- A drone's power board is serviced from below, through an opening in the belly. This piece closes the opening in flight.
- Datum: the centre of the opening, at the belly's outer face.
- Opening: 113.6 mm along the body and 117.6 mm across, corner radius 8.8 mm, in plastic 1.6 mm thick.
- Fixing points: four M3 threaded spacers at ±44 mm along and ±49 mm across, their ends 1.5 mm inside the datum. They hang from the board, not from the belly.
- Sensors are mounted close below, so only screw heads may stand out.
- The board warms up and needs some air, but no large hole that lets stones in.
- Load: knocks from grit and hands.
- 60 a year.

The cover needs to be flat, flush and quick to remove, and it has to breathe. A plate cut by laser from 1.5 mm 7075 does this with no bends. At that thickness its outer face lies level with the belly when it is screwed to the spacers.

I make it 112 × 116 mm with 8 mm corners. That leaves a gap of 0.8 mm all round, about 356 mm² in all, through which the board gets its air. The slit is too narrow for stones, and no vent holes have to be cut. The same gap takes up the scatter between the belly and the spacers, since these hang from different parts.

Four 3.4 mm holes pass the M3 screws. The plate is anodised against wet grass and grit.

CAD program (build123d, mm):

```python
"""Belly cover."""

from build123d import *

COVER = (112, 116)
COVER_R = 8
DECK_T = 1.5
BOARD_HOLES = [(x, y) for x in (44, -44) for y in (49, -49)]
CLEAR = {2.5: 2.9, 3: 3.4, 4: 4.5}


def cover_sketch():
    with BuildSketch() as sketch:
        RectangleRounded(*COVER, COVER_R)
        with Locations(*BOARD_HOLES):
            Circle(CLEAR[3] / 2, mode=Mode.SUBTRACT)
    return sketch.sketch


sketch = cover_sketch()
thickness = DECK_T

with BuildPart() as piece:
    extrude(sketch, thickness, dir=(0, 0, 1))

result = piece.part
```
